- Floor of a palletizing robot's turning frame. Datum: turning axis, underside z = 0, x to the rear.
- Below: slewing ring, its inner ring 446 outside, twelve M12 on 385; reducer inside it, 280 pilot standing 28 high, twelve M10 on 312. Both faces lie level, at z = 1.75.
- Swing stop below, 322 out at 135 degrees: four M12, a 20 mm pin; an 18 mm sensor 11.1 degrees to each side.
- Standing on top: front wall, x = -385 to -347 (-360 within 98 of the middle); side plates, y = ±252 to ±271, open from x = -205 to 95; cross web, x = 295 to 314; motor stands, x = ±67 to ±93, y = 150 to 290.
- Belt pulleys above, 141 wide at (444, 0) and 78 at (469, 187), are serviced from below.
- Belt-tension screw above (-354, 0), turned from below.
- Covers, from below: M6 at (-368, ±112), M8 at (-340, ±278) and (280, ±278). Earth: M6 at (235, 0).
- 26 kN m tilting. 300 a year.

Everything that turns stands on this plate, and the whole tilting moment leaves it through a 385 mm circle: 4 × 26 / (12 × 0.385) = 22.5 kN on the worst M12. I use 31.75 mm S235, plasma-cut, which welds directly to the walls.

Ring and reducer share one recess, 446 across and 1.75 deep, so a single milled face levels both. The 280 bore leaves 30 mm of depth for the 28 mm pilot. These seats are cut after the frame is welded, because welding would pull them out of true.

The outline, 883 by 590, reaches past the side plates for their outer welds. At the rear it is notched from x = 345, between y = -95 and 238, which opens both pulleys from below. A 17.5 mm hole lets a key reach the tension screw; its centre lies 3 mm behind the screw's, so that it misses the front wall. The stop's threads go through, and its pin hole is reamed.

The part in CadQuery (millimetres):

```python
"""Deck."""

import math
import cadquery as cq


def sin(angle):
    return math.sin(math.radians(angle))


def cos(angle):
    return math.cos(math.radians(angle))


def polar(length, angle):
    return length * cos(angle), length * sin(angle)


def ring_of(count, pitch_circle, first=0):
    return [polar(pitch_circle / 2, first + 360 * k / count) for k in range(count)]


def corners(x, y):
    return [(i * x, j * y) for i in (-1, 1) for j in (-1, 1)]


PLATE_13 = 12.7
CLEAR = {3: 3.4, 4: 4.5, 5: 5.5, 6: 6.6, 8: 9, 10: 11, 12: 13.5, 16: 17.5, 20: 22}
LEAD_IN = 1
COUNTERSINK = 0.6
TOOLING_HOLE = 11
RING_SPLIT = 446
RING_INNER_SCREWS = ring_of(12, 385, 15)
SEAT_DEEP = 1.75
CYCLO_PILOT = 280
CYCLO_CASE_SCREWS = ring_of(12, 312, 15)
STOP_ANGLE = -45
STOP_RADIUS = 322
STOP_SCREWS = corners(18, 32)
SHEAR_PIN = 20
DECK_THICK = 31.75
DECK_FRONT, DECK_REAR, DECK_HALF, DECK_R = -388, 495, 295, 40
DECK_NOTCH_X, DECK_NOTCH_Y = 345, (-95, 238)
KEY_HOLE, DECK_TOOLING = 17.5, [(420, -200), (150, 230), (-300, -200)]
WALL_X = -360
CHIN_SCREWS = [(-368, y) for y in (-112, 112)]
CLEAT_X, CLEAT_SCREW_Y = (-340, 280), 278  # screws under the deck hold each cover's lower edge
SENSOR_HOLE = 18.5
TURN_SENSOR_AT = 11.1  # degrees beside the stop under this plate (the dog): the fixed stop on the robot's base passes under the sensor half a degree past the end of the swing
EARTH_AT = (235, 0)


def about(centre, points):
    return [(centre[0] + x, centre[1] + y) for x, y in points]


def paired(places, y):
    return [(x, side * y) for x in places for side in (-1, 1)]


def turned_by(angle, points):
    return [(x * cos(angle) - y * sin(angle), x * sin(angle) + y * cos(angle)) for x, y in points]


STOP_AT = polar(STOP_RADIUS, STOP_ANGLE)
STOP_BASE_SCREWS = about(STOP_AT, turned_by(STOP_ANGLE, STOP_SCREWS))
DOG_SCREWS = turned_by(180, STOP_BASE_SCREWS)
DOG_ANGLE = STOP_ANGLE + 180
DOG_AT = polar(STOP_RADIUS, DOG_ANGLE)
TURN_SENSORS = [polar(STOP_RADIUS, DOG_ANGLE + side * TURN_SENSOR_AT) for side in (1, -1)]

near, far = DECK_NOTCH_Y
deck = (
    cq.Workplane("XY")
    .polyline([
        (DECK_FRONT, -DECK_HALF), (DECK_REAR, -DECK_HALF), (DECK_REAR, near), (DECK_NOTCH_X, near),
        (DECK_NOTCH_X, far), (DECK_REAR, far), (DECK_REAR, DECK_HALF), (DECK_FRONT, DECK_HALF),
    ])
    .close()
    .extrude(DECK_THICK)
    .edges("|Z and (not >X)").fillet(DECK_R)
    .edges("|Z and >X").fillet(15)
)

# holes from the top
deck = (
    deck.copyWorkplane(cq.Workplane("XY", origin=(0, 0, DECK_THICK)))
    .pushPoints([(0, 0)]).hole(CYCLO_PILOT)
    .pushPoints(RING_INNER_SCREWS).hole(CLEAR[12])
    .pushPoints(DOG_SCREWS).hole(12)
    .pushPoints([DOG_AT]).hole(SHEAR_PIN)
    .pushPoints(CYCLO_CASE_SCREWS).hole(CLEAR[10])
    .pushPoints([(WALL_X + PLATE_13 / 2 + 3, 0)]).hole(KEY_HOLE)
    .pushPoints(DECK_TOOLING).hole(TOOLING_HOLE)
    .pushPoints(TURN_SENSORS).hole(SENSOR_HOLE)
    .pushPoints([EARTH_AT]).hole(6, 18)
)

# ring seat and tapped holes from below
deck = (
    deck.copyWorkplane(cq.Workplane("XY"))
    .circle(RING_SPLIT / 2).cutBlind(SEAT_DEEP)
    .pushPoints(CHIN_SCREWS).circle(6 / 2).cutBlind(13)
    .pushPoints(paired(CLEAT_X, CLEAT_SCREW_Y)).circle(8 / 2).cutBlind(21)
)

# 30 degree lead-in of the fitted bore, countersunk mouth of the reamed hole
lead_in = cq.Solid.makeCone(
    CYCLO_PILOT / 2 + LEAD_IN * sin(30) / cos(30), CYCLO_PILOT / 2, LEAD_IN, pnt=cq.Vector(0, 0, SEAT_DEEP)
)
mouth = cq.Solid.makeCone(SHEAR_PIN / 2 + COUNTERSINK, SHEAR_PIN / 2, COUNTERSINK, pnt=cq.Vector(*DOG_AT, 0))

result = deck.cut(cq.Workplane(obj=lead_in)).cut(cq.Workplane(obj=mouth))
```
